Each rod of a delta robot ends in an open plastic cup that springs hold against a ball. This part joins rod, cup and spring yoke. Datum: the ball's centre, z along the rod, cup opening toward -x.

- Cup: Ø15.02 x 7.5, mouth at x = 0. Flexible barbs stand out 0.3 mm, 6.3 mm behind the mouth. It must be removable on site.
- Rod: carbon tube Ø16, glued, starting at z = 50.5. A 3.1 mm notch in its end faces -x and takes a hollow pin, Ø3 x 6, pressed into the holder.
- Yoke saddle: plastic, 26 x 6 x 3 mm, with a Ø4.08 x 3 press peg. It lies across the back at z = 46.5, top at x = 12.5.
- The ball's stud comes from -x, out of a bar 22.5 mm away. The rod tilts toward that bar by up to 42°.
- Load: 320 N peak along the rod, 80 N at the yoke toward -x.
- Dry, over open food. 1,800 a year.

Rod bore, outer round and end cone share one axis, so the holder is turned from 6061 bar, to Ø25 at its widest. Its back and cup side are then milled.

On the cup side everything in front of the ball's centre is cut away up to about z = 27. It then blends into a 45° ramp, which gives the tilting rod room beside stud and bar. The tip narrows to R10.5 round the cup.

The cup's bore is Ø15 x 7.5, with a Ø15.8 groove for its barbs. Behind it are 5 mm of metal with an M3 hole: a screw turned in there jacks a worn cup out.

The rod is glued into a Ø16.2 bore, 30 mm deep. The outside tapers to Ø19 at the mouth, so the stiffness fades toward the rod. A Ø3 pin hole meets the notch. As drawn it misses its need: it starts at x = -12, but the cone's surface there is at x = -12.15, so a thin skin keeps the pin out and the air in. The hole must start outside the cone, at x = -12.5, and still end at x = -6.

A slot 6.1 mm wide and 3 mm deep, with a Ø4 hole, seats the saddle just before the rod begins.

The model, in CadQuery:

```python
"""Cup holder. Z along the rod from the ball's centre; the cup opens toward -x."""

import math
import cadquery as cq

LEAD_IN = 0.5
BOND = 0.1
PIN_D = 3
PIN_LENGTH = 6
PIN_AT = 3.5
CUP_D = 15
CUP_H = 7.5
CUP_BEAD = 0.3
CUP_BEAD_AT = 6.3
CUP_GROOVE_W = 1.3
HOLDER_D, HOLDER_TIP_R, HOLDER_LENGTH, HOLDER_END_D = 25, 10.5, 80, 19
HOLDER_WIDEST, HOLDER_FLAT, HOLDER_RAMP, HOLDER_CONE = 20, 30, 45, 50
HOLDER_BLEND, HOLDER_WAIST_D = 6, 24  # from flat to ramp, and the band under the yoke
ROD_D = 16
ROD_GRIP = 30
YOKE_AT = 46.5
YOKE_SEAT = HOLDER_D / 2
SADDLE_W = 6
SADDLE_H = 3
SADDLE_PLAY = 0.1
SADDLE_PEG = (4, 3)
SADDLE_LEAD = 0.3


def polar(r, angle):
    return r * math.cos(math.radians(angle)), r * math.sin(math.radians(angle))


def tan(angle):
    return math.tan(math.radians(angle))


def tangent_angle(r, point):
    """Where the line from the point touches a circle about the origin, counter-clockwise of the point."""
    return math.degrees(math.atan2(point[1], point[0]) + math.acos(r / math.hypot(*point)))


def holder_outline():
    """What is cut away round the holder, seen along the cup's axis: it leaves a round tip."""
    side, tip = polar(HOLDER_TIP_R, 90 - tangent_angle(HOLDER_TIP_R, (HOLDER_WIDEST, HOLDER_D / 2)))
    return (
        cq.Workplane("YZ", origin=(-HOLDER_D, 0, 0))
        .moveTo(-side, tip)
        .lineTo(-HOLDER_D / 2, HOLDER_WIDEST)
        .lineTo(-HOLDER_D, HOLDER_WIDEST)
        .lineTo(-HOLDER_D, -HOLDER_D)
        .lineTo(HOLDER_D, -HOLDER_D)
        .lineTo(HOLDER_D, HOLDER_WIDEST)
        .lineTo(HOLDER_D / 2, HOLDER_WIDEST)
        .lineTo(side, tip)
        .threePointArc((0, -HOLDER_TIP_R), (-side, tip))
        .close()
        .extrude(2 * HOLDER_D)
    )


SLOT_W = SADDLE_W + SADDLE_PLAY


def holder_scoop():
    """What is cut away on the cup's side: a flat that blends into a ramp."""
    return (
        cq.Workplane("XZ", origin=(0, HOLDER_D, 0))
        .polyline([(0, -HOLDER_D), (0, HOLDER_FLAT), (-HOLDER_D, HOLDER_FLAT + HOLDER_D / tan(HOLDER_RAMP)), (-HOLDER_D, -HOLDER_D)])
        .close()
        .extrude(2 * HOLDER_D)
        .edges(cq.selectors.NearestToPointSelector((0, 0, HOLDER_FLAT)))
        .fillet(HOLDER_BLEND)
    )


def cup_seat():
    """Length along x and radius, revolved about the cup's axis."""
    r, groove = CUP_D / 2, CUP_BEAD_AT - CUP_BEAD
    return (
        cq.Workplane("XY")
        .polyline([
            (0, 0), (0, r + 0.4), (0.4, r),
            (groove, r), (groove, r + CUP_BEAD + 0.1), (groove + CUP_GROOVE_W, r + CUP_BEAD + 0.1), (groove + CUP_GROOVE_W, r),
            (CUP_H, r), (CUP_H, 1.5), (HOLDER_D, 1.5), (HOLDER_D, 0),  # M3: a screw jacks the cup out
        ])
        .close()
        .revolve(360, (0, 0, 0), (1, 0, 0))
    )


r, bore, floor = HOLDER_D / 2, ROD_D / 2 + BOND, HOLDER_LENGTH - ROD_GRIP
holder = (
    cq.Workplane("XZ")
    .polyline([(0, -HOLDER_TIP_R - 1), (r, -HOLDER_TIP_R - 1), (r, HOLDER_CONE), (HOLDER_END_D / 2, HOLDER_LENGTH), (bore + 0.3, HOLDER_LENGTH), (bore, HOLDER_LENGTH - 0.3),
               (bore, floor), (0, floor)])
    .close()
    .revolve(360, (0, 0, 0), (0, 1, 0))
    .cut(holder_outline())
    .cut(holder_scoop())
    .cut(cup_seat())
)

# the pin's bore lets the air out in bonding, and is then filled with glue
holder = holder.cut(
    cq.Workplane("YZ", origin=(-HOLDER_D / 2, 0, floor + PIN_AT)).circle(PIN_D / 2).extrude(LEAD_IN + PIN_LENGTH)
)

waist = cq.Workplane("XY", origin=(0, 0, YOKE_AT - SLOT_W / 2)).circle(HOLDER_D).circle(HOLDER_WAIST_D / 2).extrude(SLOT_W)
# the saddle's slot
slot = cq.Workplane("XY", origin=(YOKE_SEAT - SADDLE_H, 0, YOKE_AT)).box(SADDLE_H, HOLDER_D, SLOT_W, centered=(False, True, True))
holder = holder.cut(waist).cut(slot)

# for its peg
holder = holder.copyWorkplane(cq.Workplane("YZ", origin=(YOKE_SEAT - SADDLE_H, 0, YOKE_AT))).cskHole(
    SADDLE_PEG[0], SADDLE_PEG[0] + 2 * SADDLE_LEAD, 90, SADDLE_PEG[1] + LEAD_IN
)

result = holder
```
